- Carries a spring balancer on top of a palletizing robot's turret, and anchors the link that keeps the load level.
- Datum: the level of the turret's milled deck, at the swing axis; x to the rear, z up, y out to the link side.
- Deck: six M16 threads at (x, y) -75, 140; -55, 205; 135, 175; 195, 110; 155, 35; 215, 35. Dowels of 10 mm at 0, 200 and 185, 70.
- Keep clear: the deck where x is under 108 and y under 105. It is left as cast there, up to 8 mm higher, with a pad up to 28 mm high at x -95 to 95 and y -258 to 72. Cables rise through the pad at the swing axis, and a 180 mm square motor stands on it at y -160.
- Balancer: trunnion axis at x 300, z 325, middle at y 190, bosses 376 mm over their ends. Each trunnion pin has a 60 mm shank and a flange with six M8 screws on 92 mm. Its 336 mm body reaches 370 mm forward and tips about 20° either way.
- Link: 40 mm pin with an M16 screw at x 157, z 660; its face at y 235 looks inward.
- Conduit support: two M6 threads at x 25 and 73, z 170, on a face at y 428.
- Loads: balancer 46 kN forward and up; link 8 kN along its length, at y 202.
- Dusty hall; 100 a year.

The balancer needs an ear on each side, and the link pin sits 335 mm higher and well inward of the near one. One ductile iron sand casting joins all this without a welding jig, cast on its side over one core and milled from four sides.

The ears stand 390 mm apart inside, 7 mm clear of each trunnion boss, and are about 40 mm thick. The near ear rises past the balancer, then cranks inward to the link's face. Its neck is about 160 mm wide. The link's 8 kN acts 0.2 m beside it, so 1.6 kN m on 160 × 40² / 6 mm³ gives 38 MPa, low for ductile iron.

The far ear stops above its trunnion, since nothing else hangs there. The sole is 32 mm thick. Its six M16 screws clamp with about 100 kN each, so friction at 0.15 holds 90 kN against the 43 kN forward pull. The dowels set the position.

The part in build123d (millimetres):

```python
"""Balancer bracket. A cradle for the balancer's trunnions, whose near ear rises to the rear link.

Here z is counted from the floor, with the turret's deck at 545, and the link side is -y. "Out" is the distance from the swing axis toward that side.
"""

from functools import cache
from math import acos, atan2, copysign, cos, degrees, hypot, pi, radians, sin, tan
from typing import NamedTuple
from build123d import *

STOCK = 4  # on cast faces that are machined
DRAFT = 1.5
LEAD_IN = 0.8
PLAY = 0.03  # comes off a shaft that slips into a bored seat
SHIM = 1  # laminated, and peeled until the bearings have their setting
PITCH = {3: 0.5, 4: 0.7, 5: 0.8, 6: 1, 8: 1.25, 10: 1.5, 12: 1.75, 16: 2, 20: 2.5}
TAP_DRILL = {3: 2.5, 4: 3.3, 5: 4.2, 6: 5, 8: 6.8, 10: 8.5, 12: 10.2, 16: 14, 20: 17.5}
CLEARANCE = {3: 3.4, 4: 4.5, 5: 5.5, 6: 6.6, 8: 9, 10: 11, 12: 13.5, 16: 17.5, 20: 22}
SPOT_FACE = {4: 8, 5: 10, 6: 11, 8: 15, 10: 18, 12: 22, 16: 28, 20: 33}


def up(x, y, z):
    return Plane((x, y, z), (1, 0, 0), (0, 0, 1))


def down(x, y, z):
    return Plane((x, y, z), (1, 0, 0), (0, 0, -1))


def near(x, z, out):
    return Plane((x, -out, z), (1, 0, 0), (0, -1, 0))


def far(x, z, out):
    return Plane((x, -out, z), (1, 0, 0), (0, 1, 0))


def polar(length, angle, start=(0, 0)):
    return start[0] + length * cos(radians(angle)), start[1] + length * sin(radians(angle))


def circle(d, count, first=0):
    return tuple(polar(d / 2, first + 360 * k / count) for k in range(count))


def grid(w, h):
    return tuple((x, y) for x in sorted({-w / 2, w / 2}) for y in sorted({-h / 2, h / 2}))


CENTRE = ((0, 0),)


class Bore(NamedTuple):
    """A round cut from `stock` above a face to `depth` under it. With no depth it only faces."""
    at: Plane
    d: float
    depth: float = 0
    cored: float = 0  # what is open before the cut
    stock: float = STOCK
    fit: bool = False  # H7, with a lead-in
    spigot: float = 0  # what is left standing in the middle
    points: tuple = CENTRE
    lead_in: float = LEAD_IN


class Flat(NamedTuple):
    """A milled rectangle."""
    at: Plane
    w: float
    h: float
    stock: float = STOCK
    corner: float = 12


class Holes(NamedTuple):
    at: Plane
    points: tuple
    d: float
    depth: float
    thread: float = 0  # tapped so deep; d is then the thread's size
    reamed: bool = False
    fine: float = 0  # the pitch, if not coarse

    @property
    def drill(self):
        return self.d - self.fine if self.fine or not self.thread else TAP_DRILL[self.d]


class Screws(NamedTuple):
    """A set of screws whose heads bear on `at`, and whose threads begin `grip` under it."""
    at: Plane
    points: tuple
    d: int
    length: int
    grip: float
    standard: str = "ISO4762"

    @property
    def name(self):
        return f"{self.standard} M{self.d}x{self.length}"

    def on(self, plane):
        return self._replace(at=Plane(plane.location * self.at.location))

    def through(self, sunk=0):
        return Holes(self.at.offset(sunk), self.points, CLEARANCE[self.d], sunk + self.grip + STOCK + 1)

    def tapped(self, wall=0):
        """Blind, or right through a wall."""
        thread = round(max(self.length - self.grip, wall + 1) + 2 * PITCH[self.d])
        return Holes(self.at.offset(-self.grip), self.points, self.d, thread + round(3 * PITCH[self.d]), thread)

    def seats(self, sunk=STOCK):
        return Bore(self.at, SPOT_FACE[self.d], stock=sunk, points=self.points)

    def places(self, *frames):
        return [frame * self.at.location * Pos(*point) for frame in frames for point in self.points]


class Turned(NamedTuple):
    """A round piece along z from `start`: steps of (diameter, up to z), outside and inside."""
    start: float
    outside: tuple
    inside: tuple = ()
    edges: dict = {}  # by z, those that have not the usual lead-in

    @property
    def end(self):
        return self.outside[-1][1]


class Hub(NamedTuple):
    """In an outline, a circle that it wraps. A plain (x, y, r) is a corner, rounded by r."""
    x: float
    y: float
    r: float


SHOULDER = (-400, 870)
ROCKER_REAR = polar(650, 31)
EAR_PIVOT = (SHOULDER[0] + ROCKER_REAR[0], SHOULDER[1] + ROCKER_REAR[1])
ROCKER_OUT = 235
BALANCER_OUT = 190


class Pivot(NamedTuple):
    """An overhung pin with a matched pair of taper roller bearings. z runs from the face that carries the pin."""
    name: str
    bearing: tuple  # bore, outside, width
    seal: tuple
    abutment_d: float  # of what bears on the cones, clear of their cages
    cup_inset: float  # the cups end so far inside the cones, on each side
    cup_abutment_d: float  # the bore of what bears on them
    cap_d: float
    spigot: float
    screw: Screws
    cap_screws: Screws

    @property
    def bearing_end(self):
        return PIVOT_SPACER + self.bearing[2]

    @property
    def cup_end(self):
        return self.bearing_end - self.cup_inset


PIVOT_SPACER = 17
CAP = 9
LINK_PIVOT = Pivot("taper roller bearing pair 32008 X/DF, 40x68x38", (40, 68, 38), (50, 62, 7), 46, 0, 60, 102, 24,
                   Screws(up(0, 0, 44), CENTRE, 16, 90, 69), Screws(up(0, 0, 69), circle(86, 4, 45), 5, 20, CAP, "ISO10642"))
EYE_R = 55
SPHERICAL_BEARING, TRUNNION_SEAL = (50, 90, 23), (60, 90, 10)  # 22210 E, at the trunnions: it follows the ears as they bend, and doesn't spread them
TOOLING_HOLE = 6.6
DOME_R = 250
DECK = 545
BRACKET_SIDE = ((-105, DECK - 6, 10), (238, DECK - 6, 10), (342, 726, 400), (412, 875, 30), (335, 938, 30), (331, 1045, 70), (270, 1146, 200),
                Hub(*EAR_PIVOT, EYE_R), (106, 1145, 80), (176, 1010, 200), (166, 862, 130), (0, 760, 400), (-130, 635, 40))
EAR_INSIDE, EAR_THICK, EAR_TIP_OUT, BRACKET_PARTING = 195, 40, 300, 245  # the ears stand so far to each side of the balancer
CRANK_Z, SOLE, FAR_EAR_FROM, FAR_EAR_TOP, SOLE_FROM = (1075, 1140), 32, 112, 955, 108  # sole and far ear
BRACKET_SCREWS = Screws(up(0, 0, DECK + 30), ((-75, -140), (-55, -205), (135, -175), (195, -110), (155, -35), (215, -35)), 16, 55, 30)
BRACKET_DOWELS, DOWEL = ((0, -200), (185, -70)), (10, 24)
EAR_PADS, EAR_PAD = (((239, 726), 100), ((249, 993), 32)), 3  # place and diameter; height
TRUNNION = (300, SHOULDER[1])
TRUNNION_BEARING, TRUNNION_SEAT = 154, EAR_INSIDE + EAR_THICK - 11
TRUNNION_PIN = Turned(TRUNNION_BEARING + 1, ((SPHERICAL_BEARING[0] - PLAY, TRUNNION_BEARING + SPHERICAL_BEARING[2] + SHIM), (TRUNNION_SEAL[0] - PLAY, TRUNNION_SEAT), (114, TRUNNION_SEAT + 11)))
TRUNNION_SCREWS = Screws(up(0, 0, TRUNNION_PIN.end), circle(92, 6), 8, 25, 11, "ISO10642")
POST_SEAT = near(25, 715, BALANCER_OUT + EAR_INSIDE + EAR_THICK + EAR_PAD)
POST_THICK = 6
POST_SCREWS = Screws(up(24, 0, POST_THICK), grid(48, 0), 6, 20, POST_THICK)


def normals(circles):
    """The outward direction of each straight that joins one circle of an outline to the next."""
    return [atan2(b[1] - a[1], b[0] - a[0]) - acos((a[2] - b[2]) / hypot(b[0] - a[0], b[1] - a[1])) for a, b in zip(circles, [*circles[1:], circles[0]])]


def outline(nodes, inset=0, z=0):
    """A closed wire of arcs and tangents, anticlockwise round hubs and rounded corners."""
    ways = normals([node if isinstance(node, Hub) else (*node[:2], 0) for node in nodes])
    arcs = []
    for k, node in enumerate(nodes):
        x, y, r = node
        sweep = (ways[k] - ways[k - 1]) % (2 * pi)
        if not isinstance(node, Hub):
            sweep -= 2 * pi * (sweep > pi)
            r = copysign(r, sweep)
            x, y = polar(-r / cos(sweep / 2), degrees(ways[k - 1] + sweep / 2), (x, y))
        arcs.append([(*polar(r - inset, degrees(ways[k - 1] + sweep * part), (x, y)), z) for part in (0, 0.5, 1)])
    return Wire([edge for before, arc in zip([arcs[-1], *arcs], arcs) for edge in (Edge.make_line(before[2], arc[0]), Edge.make_three_point_arc(*arc))])


def oblong(w, h, r, x=0, y=0):
    return tuple((x + i * w / 2, y + j * h / 2, r) for i, j in ((-1, -1), (1, -1), (1, 1), (-1, 1)))


def slab(nodes, z0, z1, parting, rounds=(0, 0), draft=DRAFT, at=Plane.XY):
    """A cast body: the outline at the parting, drawn in toward z0 and z1, where its edges are rounded."""
    body = Solid.make_loft([outline(nodes, abs(z - parting) * tan(radians(draft)), z) for z in sorted({z0, parting, z1})], ruled=True)
    for end, r in zip((0, -1), rounds):
        if r:
            body = body.fillet(r, body.faces().sort_by(Axis.Z)[end].edges())
    return body.moved(at.location)


def prism(nodes, z0, z1, at=Plane.XY):
    return Solid.extrude(Face(outline(nodes, z=z0)), (0, 0, z1 - z0)).moved(at.location)


def spun(points, at=Plane.XY):
    """A body of revolution about the plane's z, through (radius, z) or (radius, z, corner radius)."""
    section = Face(Wire.make_polygon([(p[0], 0, p[1]) for p in points]))
    for r, z, corner in (p for p in points if len(p) == 3):
        section = section.fillet_2d(corner, [section.vertices().sort_by_distance((r, 0, z))[0]])
    return Solid.revolve(section, 360, Axis.Z).moved(at.location)


def boss(at, d, root, top=STOCK, crown=0):
    """A drafted round pad, d across at its top, that starts `root` under the face."""
    return spun([(0, -root), (d / 2 + (root + top) * tan(radians(2 * DRAFT)), -root), (d / 2, top - crown), (0, top)], at)


def rod(at, d, z0, z1):
    return Solid.make_cylinder(d / 2, z1 - z0, at.offset(z0))


def drill_point(d):
    return d / 2 / tan(radians(59))


def machine(*cuts):
    """Takes bores, flats and holes out of the part that is being built."""
    for cut in cuts:
        if isinstance(cut, Flat):
            add(prism(oblong(cut.w, cut.h, cut.corner), 0, cut.stock + 1, cut.at), mode=Mode.SUBTRACT)
            continue
        r = cut.d / 2
        if isinstance(cut, Holes):
            core = cut.drill / 2
            wall = [(r, 0), (r, -cut.thread), (core, -cut.thread)] if cut.thread else [(r, 0)]
            section = [(0, 0), *wall, (core, -cut.depth), (0, -cut.depth - drill_point(2 * core))]
        else:
            top = cut.stock + 1
            wall = [(r + cut.lead_in, top), (r + cut.lead_in, 0), (r, -cut.lead_in)] if cut.fit and cut.lead_in else [(r, top)]
            section = [(cut.spigot / 2, top), *wall, (r, -cut.depth), (cut.spigot / 2, -cut.depth)]
        tool = spun(section)
        add([tool.moved(cut.at.location * Pos(*point)) for point in cut.points], mode=Mode.SUBTRACT)


def pin_seat(face, pivot, across):
    """The face, bore and thread that carry a pivot's pin."""
    return [Bore(face, across), Bore(face, pivot.bearing[0], pivot.spigot + 1, stock=0, fit=True), pivot.screw.on(face).tapped()]


def dowel_holes(face, points):
    """Blind in both pieces, so that the pin is shut in between the two drill points."""
    return Holes(face, tuple((x, y * face.z_dir.Z) for x, y in points), DOWEL[0], DOWEL[1] / 2, reamed=True)


ACROSS = Plane((0, 0, 0), (0, -1, 0), (-1, 0, 0))  # for sections in (out, z)
TRUNNION_SIDES = (near(*TRUNNION, BALANCER_OUT), far(*TRUNNION, BALANCER_OUT))
POST_PAD = Plane(POST_SEAT.location * Pos(POST_SCREWS.at.origin.X, 0))


@cache
def bracket_skin():
    face, back = BALANCER_OUT + EAR_INSIDE + EAR_THICK, BALANCER_OUT - EAR_INSIDE - EAR_THICK
    section = ((back, 500, 5), (DOME_R - 70, 500, 5), (face, 640, 70), (face, CRANK_Z[0] + 25, 30), (EAR_TIP_OUT, CRANK_Z[1], 20), (EAR_TIP_OUT, 1300, 5), (back, 1300, 5))
    with BuildPart() as skin:
        add(slab(BRACKET_SIDE, back - 5, face + 5, BRACKET_PARTING, draft=1, at=Plane.XZ))
        add(prism(section, -500, 300, ACROSS), mode=Mode.INTERSECT)
        add([spun([(0, -10), (d / 2 + 4, -10), (d / 2, EAR_PAD, 2), (0, EAR_PAD)], near(*place, face)) for place, d in EAR_PADS])
        add(boss(POST_PAD, 72, 12))
    return skin.part


@cache
def bracket_cores():
    inner, back, floor, tip = BALANCER_OUT + EAR_INSIDE, BALANCER_OUT - EAR_INSIDE, DECK + SOLE, ROCKER_OUT - STOCK
    cradle = ((back, floor, 16), (240, floor, 60), (inner, 685, 70), (inner, CRANK_Z[0] - 12, 30), (tip, CRANK_Z[1] - 35, 25), (tip, 1320, 5), (back - 70, 1320, 5), (back - 70, FAR_EAR_TOP, 5), (back, FAR_EAR_TOP, 8))
    with BuildPart() as room:
        add(prism(cradle, -460, 190, ACROSS))
        add(prism(oblong(300, 200, 8, FAR_EAR_FROM - 150, 100 - SOLE_FROM), DECK - 40, FAR_EAR_TOP + 20))
        add(rod(TRUNNION_SIDES[0], TRUNNION_SEAL[0] - 2 * STOCK, -270, 270))
    return [room.part]


BRACKET_CUTS = [
    Holes(up(0, 0, DECK + SOLE), ((-30, -130), (60, -205), (130, -70)), TOOLING_HOLE, SOLE + 8),
    Holes(near(0, 0, BALANCER_OUT + EAR_INSIDE + EAR_THICK), ((-20, 705), (300, 720), (255, 1020)), TOOLING_HOLE, 2 * EAR_THICK),
    Holes(far(300, 720, BALANCER_OUT - EAR_INSIDE - EAR_THICK), CENTRE, TOOLING_HOLE, EAR_THICK + 2),
    Flat(down(66, -110, DECK), 380, 340, 6), BRACKET_SCREWS.seats(), BRACKET_SCREWS.through(),
    dowel_holes(down(0, 0, DECK), BRACKET_DOWELS),
    *(cut for side in TRUNNION_SIDES for cut in (
        Bore(side.offset(TRUNNION_SEAT), TRUNNION_PIN.outside[-1][0] + 2, cored=50, stock=12),
        Bore(side.offset(TRUNNION_SEAT), TRUNNION_SEAL[0], TRUNNION_SEAT - EAR_INSIDE + 1, 50, 0, True), TRUNNION_SCREWS.on(side).tapped())),
    *pin_seat(far(*EAR_PIVOT, ROCKER_OUT), LINK_PIVOT, 130),
    Bore(POST_PAD, 80, stock=6), POST_SCREWS.on(POST_SEAT).tapped(),
]

with BuildPart() as bracket:
    add(bracket_skin())
    add(bracket_cores(), mode=Mode.SUBTRACT)
    machine(*BRACKET_CUTS)

result = bracket.part
```
